A stub antenna stands on the metal deck of an inspection robot. Its threaded jack comes up through the deck and is too long to clamp on the sheet alone, so something must fill the height.

- The jack's thread is 1/4-36, 6.35 mm in diameter, and ends 20.5 mm above the deck.
- A round nut, 12 mm across and 2.5 mm thick, clamps from above.
- The antenna then screws on. It is an SMA type for 5.8 GHz: its socket is 6 mm deep and must seat on the jack's end, where the outer contacts meet, before its rim reaches the nut.
- Neighbouring parts leave 9.5 mm free on every side of the jack's axis.
- The antenna gets knocked sideways in use. Soil and damp are normal.
- 300 a year, at low cost and without tooling.

The thread fixes the height. Of 20.5 mm above the deck the nut takes 2.5 and the antenna needs its full 6, which leaves 12 mm at most for the base. A base 13 mm high is too much: only 5 mm of thread enters the antenna, which stops on the nut with the outer contacts still 1 mm apart, and the signal suffers. So the base is 11 mm high. Then 7 mm of thread stands above the nut, and the antenna seats with 1 mm left under its rim.

At 300 a year a mould isn't worth having, and the block only carries clamping and knocks. Sintered PA12 does that and doesn't corrode.

The body is 15 mm square, which leaves a flat top for the 12 mm nut inside a 1 mm chamfer. At the bottom it widens to a 17 mm foot, 2 mm thick, which gives a sideways knock a broader stance and stays 1 mm inside the free space. The hole is 6.7 mm, loose enough for a printed bore to pass the thread, with a small countersink on top.

The model, in build123d:

```python
"""Antenna base."""

from functools import cache
from build123d import *

lead_in = 0.5
mast_w, mast_h, mast_foot, mast_foot_t = 15, 11, 17, 2  # over 12 high, the antenna would stop on the nut before it seats
sma_hole_d = 6.5


def level(z):
    return Plane.XY.offset(z)


@cache
def make_antenna_base():
    with BuildPart() as base:
        with BuildSketch():
            RectangleRounded(mast_foot, mast_foot, 1.5)
        extrude(amount=mast_foot_t)
        with BuildSketch():
            RectangleRounded(mast_w, mast_w, 1.5)
        extrude(amount=mast_h)
        chamfer(base.edges().group_by(Axis.Z)[-1], 1)
        with Locations(level(mast_h)):
            CounterSinkHole(sma_hole_d / 2 + 0.1, sma_hole_d / 2 + lead_in, counter_sink_angle=90)
    return base.part


result = make_antenna_base()
```
